Two upright contacts on a robotic mower's back touch the spring contacts of its charging station and carry 5 A at 29.4 V. Each also clamps the floating shell to a rubber mount. Heights count from the top of the cable lug that lies on the mount. An M6 stud stands 17.2 mm up through the lug. The shell's outer face is 2.2 mm up, with a 9.4 mm hole, and a soft collar 9 mm thick with a 9.2 mm bore lies on it. The station needs a round of 20 mm diameter with its top 33.5 mm up and at least 15 mm of bare side. If the mower is turned over, 80 N rest on each top. It is always in the open, often wet and live. 4,000 a year.

One piece can be both contact and nut. Stainless 303 turns freely, and at this thickness its resistance doesn't matter for 5 A. But the sulphur that makes it turn freely also lets it pit and stain in the rain, and leakage between wet, live posts speeds this on the plus side. 303 is therefore wrong for this contact: the post must be turned from 316L, to the same sizes. That cuts more slowly, and its resistance is about the same.

A 9 mm shank passes through collar and shell and seats directly on the cable lug. The current path is therefore clamped metal to metal, and no plastic or rubber can creep and loosen it. The shank is 10.7 mm long, which leaves 8.5 mm between shoulder and shell. The 9 mm collar is squeezed by 0.5 mm, which seals the hole and holds the shell down.

The M6 thread is 19 mm deep, so the stud never bottoms before the shank seats. Above the shoulder is a hexagon of 21 mm across flats and 5 mm high. It is wider than the 20 mm contact, so a deep socket passes over the contact and tightens the post without marking it. That leaves 17 mm of bare side below the chamfer. The top has a small dimple.

The part in CadQuery (millimetres):

```python
"""Charging post. A charging post, and the nut of a rear mount: its foot clamps the lug metal to metal, while its shoulder squeezes the soft collar onto the shell. z = 0 is the underside of the shoulder, 10.7 mm above the top of the lug."""

import math
import cadquery as cq

POST_FLATS, POST_FLATS_H, POST_THREAD, POST_DIMPLE = 21, 5, 19, (3, 1)  # a deep socket passes over the contact
POST = [(8.4, -10.7), (9, -10.4), (9, 0), (24, 0), (24, POST_FLATS_H), (20, POST_FLATS_H), (20, 22), (18.4, 22.8)]


def turned(outside):
    """A round piece, from (diameter, z) along its outside, starting and ending on the axis."""
    return cq.Workplane("XZ").polyline([(d / 2, z) for d, z in outside]).close().revolve(360, (0, 0), (0, 1))


def blind_hole(d, z0, z1):
    """Full diameter from z0 to z1, and the drill's point beyond."""
    return turned([(0, z0), (d, z0), (d, z1), (0, z1 + math.copysign(0.3 * d, z1 - z0))])


def tapped(d, pitch, z0, z1):
    """A blind thread from z0 to z1, drilled three pitches deeper."""
    thread = turned([(0, z0), (d, z0), (d, z1), (0, z1)])
    return thread.union(blind_hole(round(d - pitch, 1), z0, z1 + math.copysign(3 * pitch, z1 - z0)))


bottom, top = POST[0][1], POST[-1][1]
around_flats = (
    cq.Workplane("XY")
    .circle(POST[3][0] / 2 + 1)
    .polygon(6, 2 * POST_FLATS / math.sqrt(3))
    .extrude(POST_FLATS_H)
)
post = (
    turned([(0, bottom), *POST, (0, top)])
    .cut(tapped(6, 1, bottom, bottom + POST_THREAD))
    .cut(blind_hole(POST_DIMPLE[0], top, top - POST_DIMPLE[1]))
    .cut(around_flats)
)

result = post
```
